The rear wall of a vacuum drying chamber has to bear the full atmosphere, 0.101 MPa, at up to 250 °C, and to stay tight. It meets sample vapours and is wiped with alcohol.

All positions are from the chamber's axis, right and up as seen from the front. The wall closes a welded stainless tube, 421 × 351 outside with R28 corners and 3 mm thick.

Two upright channels, 40 wide and as high as the tube, are welded on behind, centred 70 to each side.

Three turned bosses of Ø20 pass through: pump line at 142/−92, gauge line at 142/119, temperature probe at −150/80.

Two safety cut-outs are pressed flat on the outside at −170/30 and −170/−55, on welded studs. An earth stud stands at −125/−120, and small wire bridges at −198/−120, −125/−35 and −125/120.

We build 1,200 chambers a year, each with one rear wall.

The wall is a flat plate that has the tube's own outline, 421 × 351 with R28. It therefore covers the tube's end, and the tight seam can run along the corner inside. It is 304, like the tube, so that both grow alike when hot and neither rusts. The laser cuts outline and holes; the plate is passivated after welding.

The channels set the thickness. The widest free strip lies between a channel's edge and the tube's side, 207.5 − 90 = 117.5 mm. With 3 mm it bears 0.101 × 117.5² / (2 × 3²) = 77 MPa. At 2 mm that would be 174 MPa, past the yield of hot 304.

The three boss holes are Ø20.2, which lets the bosses drop in with little gap to weld. They lie near the middle of the side strips, where the bending is about half of that at the edges. I leave the plate flat, without beads, so that the cut-outs touch it fully.

The model, in build123d:

```python
"""Chamber back."""

from build123d import *

MID_X, MID_Z = 430, 270  # the chamber's axis; like the ports below, from the oven's left side and the bench
CHAMBER_W = 415
CHAMBER_H = 345
CHAMBER_R = 25
WALL = 3
STUB_X = 572
PUMP_STUB_Z = 178
GAUGE_STUB_Z = 389
STUB_D = 20
SENSOR_X, PROBE_Z = 280, 350
PORTS = [(STUB_X, PUMP_STUB_Z), (STUB_X, GAUGE_STUB_Z), (SENSOR_X, PROBE_Z)]


def chamber_outline(beyond):
    """The chamber's section, grown all round."""
    with BuildSketch() as outline:
        RectangleRounded(CHAMBER_W + 2 * beyond, CHAMBER_H + 2 * beyond, CHAMBER_R + beyond)
    return outline.sketch


with BuildPart() as back:
    with BuildSketch():
        add(chamber_outline(WALL))
        with Locations(*[(x - MID_X, z - MID_Z) for x, z in PORTS]):
            Circle(STUB_D / 2 + 0.1, mode=Mode.SUBTRACT)
    extrude(amount=WALL)

result = back.part
```
